When a ball-guided slider is taken out of its rail for service, nothing holds the 5 mm balls in its open track. This part keeps them in, and stays in place while the slider runs. Distances count from the line of the balls' centres, outward from the slider.

- Track: 120 mm long, balls at 5.2 mm pitch.
- End pieces: an oval hole in each, 69.7 mm from the slider's middle, 1.11 mm wide and 1.4 long; its floor is 2.5 mm on the slider's side of the balls' line.
- Rail: a root slot 2 mm wide runs behind the balls, its floor at 4.4 mm.
- It must touch neither rolling balls nor rail.
- Greased; fitted and removed by hand. 1,600 a year.

The only free space is between the balls, which end at 2.5 mm, and the slot's floor at 4.4 mm. A straight wire fits there and needs no tooling beyond a bender.

I take 1.2 mm wire of 301 spring stainless with its centre at 3.3 mm. That leaves 0.2 mm to the balls, 0.5 mm to the floor and 0.4 mm to each side of the slot. Between its legs it sags less than 0.03 mm under its own weight, so the gaps hold along the whole track.

Both ends are bent square, with a 2.4 mm centre-line radius, into legs 139.4 mm apart. The legs stop on the floors of their holes, which sets the gap to the balls. The holes are 0.09 mm narrower than the wire and grip it without a fastener.

The model, in build123d:

```python
"""Ball retainer. Keeps the loaded balls in the slider's track while it is out of the base. Its origin lies on their line."""

from build123d import *

BALL_D = 5
WIRE_D = 1.2
WIRE_GAP = 0.2
WIRE_BEND_R = 2.4
WIRE_X = 9.7
WIRE_TIP = 2.5
WIRE_Y = (BALL_D + WIRE_D) / 2 + WIRE_GAP
SLIDER_L = 120

leg = SLIDER_L / 2 + WIRE_X
with BuildPart() as wire:
    with BuildLine():
        FilletPolyline((-leg, -WIRE_TIP), (-leg, WIRE_Y), (leg, WIRE_Y), (leg, -WIRE_TIP), radius=WIRE_BEND_R)
    with BuildSketch(Plane((-leg, -WIRE_TIP, 0), z_dir=(0, 1, 0))):
        Circle(WIRE_D / 2)
    sweep()

result = wire.part
```
